Each wheel of a 390 kg robot is carried and driven through this part, which passes 251 N m at peak from a 25 mm axle with two opposite 8 x 7 mm keys, 40 mm long with round ends. From the shim that it butts against on the axle, a shaft seal with a 40 mm lip runs on it from 1 to 8 mm, the fixed housing, 68 mm across, ends at 9, the wheel's disc seats at 40 with a 48 mm centre hole and four M10 studs on a 90 mm circle, and a 34 mm end washer pulls it home at 48; the wheel's well leaves 147 mm of diameter. Mud and wash water reach it, and 2,000 are needed a year.

One turned piece of C45 joins seal track, flange and wheel pilot, so that all run true to the bore.

Torque settles the keyways. With two keys each flank takes 251 / (2 × 0.0125) = 10 kN on 32 x 3 mm, or 105 MPa at peak. A single key would see twice that. Both keyways are broached right through. That opens a way for water under the seal to the bearings: the keyways' corners reach 16.3 mm from the axis, and the end washer's flat face, inside its chamfer, only 16.5. So at assembly the last 4 mm of each keyway, outside the key, are filled with silicone sealant, and the washer and its bolt's head are bedded in it. The sealant is renewed whenever the washer comes off.

The first 22 mm are a plain 40 mm cylinder for the seal. It widens in a cone to 56 mm where it meets the flange, which stiffens the root against side loads from the tyre and still leaves room for the studs' heads. As turned, the seal's track is too soft for mud: C45 has some 20 HRC, and the lip needs about 55. So the hub's first 12 mm are induction hardened to 55 HRC, 1 to 1.5 mm deep, which leaves 2.2 mm of tough steel over the keyways' corners, and plunge ground to Ra 0.2 to 0.8 µm. The hardening comes before the bore is finished and the keyways are broached, and the grinding last, on a mandrel in the bore, so that the track still runs true.

The flange is 10 mm thick and 114 across. Its four holes are tapped M10, so the studs screw in from behind and stay put when a wheel comes off. A 48 mm spigot 8 mm long centres the wheel, and its end takes the washer.

The part in FreeCAD (millimetres):

```python
"""Hub. z runs along the axle toward the wheel; the face that butts against the shim lies at z = 172."""

import FreeCAD as App
import Part
from FreeCAD import Vector
from math import cos, hypot, radians, sin

SHAFT_D = 25
BEARING_W = 15
RING_T = 2
HUB_D = 40
AXLE_BEARINGS = (108, 155)
KEY_W = 8
KEY_TOP = 15.8
HUB_Z, HUB_L, HUB_FACE, HUB_FLANGE_T = AXLE_BEARINGS[1] + BEARING_W + RING_T, 48, 212, 10
STUD_R, RIM_PILOT = 45, 48  # 4 x 90 wheel
DOWN = Vector(0, 0, -1)


def polar(r, count, start=0):
    return [(r * cos(radians(start + 360 * k / count)), r * sin(radians(start + 360 * k / count))) for k in range(count)]


def chamfered(profile):
    """A turned profile's points; (r, z, c) is a corner with a chamfer of c."""
    out = []
    for k, p in enumerate(profile):
        if len(p) == 2:
            out.append(p)
            continue
        for q in (profile[k - 1], profile[(k + 1) % len(profile)]):
            share = p[2] / hypot(q[0] - p[0], q[1] - p[1])
            out.append((p[0] + (q[0] - p[0]) * share, p[1] + (q[1] - p[1]) * share))
    return out


def spin(profile):
    """Revolves a profile of (r, z) about z; a third number is a chamfer."""
    points = [Vector(r, 0, z) for r, z in chamfered(profile)]
    face = Part.Face(Part.makePolygon(points + points[:1]))
    return face.revolve(Vector(0, 0, 0), Vector(0, 0, 1), 360)


AXLE_KEY_TURNS = (0, 180)


def hub_keyway(z0, z1, turns=(0,)):
    key = Part.makeBox(KEY_TOP, KEY_W, z1 - z0, Vector(0, -KEY_W / 2, z0))
    return [key.rotated(Vector(0, 0, 0), Vector(0, 0, 1), turn) for turn in turns]


STUDS = polar(STUD_R, 4, 45)
# The seal's track, the first 12 mm from HUB_Z, is induction hardened to 55 HRC, 1 to 1.5 mm deep, and plunge ground to Ra 0.2 to 0.8 um.
HUB_PROFILE = [(SHAFT_D / 2, HUB_Z, 0.5), (HUB_D / 2, HUB_Z, 1), (HUB_D / 2, HUB_FACE - HUB_FLANGE_T - 8), (HUB_D / 2 + 8, HUB_FACE - HUB_FLANGE_T), (STUD_R + 12, HUB_FACE - HUB_FLANGE_T, 1),
               (STUD_R + 12, HUB_FACE, 1), (RIM_PILOT / 2, HUB_FACE), (RIM_PILOT / 2, HUB_Z + HUB_L, 1), (SHAFT_D / 2, HUB_Z + HUB_L, 0.5)]
HUB_HOLES = [Part.makeCylinder(10 / 2, HUB_FLANGE_T, Vector(x, y, HUB_FACE), DOWN) for x, y in STUDS]

hub = spin(HUB_PROFILE)
for keyway in hub_keyway(HUB_Z, HUB_Z + HUB_L, AXLE_KEY_TURNS):  # their last 4 mm, under the end washer, are filled with silicone sealant at assembly
    hub = hub.cut(keyway)
for hole in HUB_HOLES:
    hub = hub.cut(hole)

result = hub.removeSplitter()
Part.show(result)
```
